The battery pack of a robot vacuum lies in a bay with 1.4 mm of air between its top and the bay's roof. We need something there to stop it rattling, one piece toward each end.

Datum: middle of the pack's top. The pack is 135 mm long and 20 mm wide, but its long edges are rounded at 7.8 mm, so only a strip 4.4 mm wide is truly flat. Three contact plates and the opening above them take the length from 4 to 20 mm on one side; keep off that. The pack weighs 200 g. When the owner turns the robot over, that weight comes onto your two pieces, and the pack may rise by no more than 0.5 mm, or the sprung contacts bottom. The pack is pushed in from below by hand, with your pieces already on it. Dry, indoors, warm from charging. 400,000 a year.

A soft strip that is always squeezed takes up the play and the pack's tolerance, so this is foam, die cut from an adhesive-backed roll and stuck to the pack. At 2 mm it is squeezed to 1.4 mm, which is 30%: enough to hold the pack down without making it hard to push in.

The piece is 30 x 8 mm. Turned over, 2 N of pack rest on 2 x 240 mm², about 4 kPa, so a soft grade will do; its further give has to be checked against the 0.5 mm. The 8 mm width runs 1.8 mm past the flat strip on each side, where the pack has fallen away by only 0.2 mm, and the foam follows that. With its middle 42 mm from the pack's middle, it stays clear of the contacts on either side. The corners are rounded at 1 mm so that they don't start to peel.

The model, in build123d:

```python
"""Battery pad. Its origin is the middle of its stuck face, which lies on the pack's top, 42 mm along the pack from the datum; Z points away from the pack."""

from build123d import *

CUSHION = (30, 8, 2)


def rect(x0, x1, y0, y1, r=0, grow=0):
    with BuildSketch() as sketch, Locations(((x0 + x1) / 2, (y0 + y1) / 2)):
        w, h = abs(x1 - x0) + 2 * grow, abs(y1 - y0) + 2 * grow
        RectangleRounded(w, h, r) if r else Rectangle(w, h)
    return sketch.sketch


def edges_at(shape, z):
    """The edges that lie level at height z."""
    return shape.edges().filter_by(lambda edge: all(abs((edge @ t).Z - z) < 0.01 for t in (0, 0.5, 1)))


def prisms(sketches, z0, z1, lean=0, plane=Plane.XY, rounds=(0, 0)):
    """Each face of the sketches extruded from z0 to z1, narrowing by the draft angle lean on its way; rounds: the radii of its edges at z0 and z1."""
    solids = []
    for face in [f for s in (sketches if isinstance(sketches, list) else [sketches]) for f in s.faces()]:
        with BuildPart() as feature:
            extrude(face.moved(Pos(0, 0, z0)), z1 - z0, dir=(0, 0, 1))
            if lean:
                walls = [f for f in feature.faces() if abs(f.normal_at().Z) < 0.5]
                draft(walls, Plane((0, 0, z0), z_dir=(0, 0, z1 - z0)), lean)
            for z, r in zip((z0, z1), rounds):
                if r:
                    fillet(edges_at(feature, z), r)
        solids.append(feature.solid().moved(plane.location))
    return solids


def pad(*args, **options):
    add(prisms(*args, **options))


with BuildPart() as part:
    pad(rect(-CUSHION[0] / 2, CUSHION[0] / 2, -CUSHION[1] / 2, CUSHION[1] / 2, 1), 0, CUSHION[2])

result = part.part
```
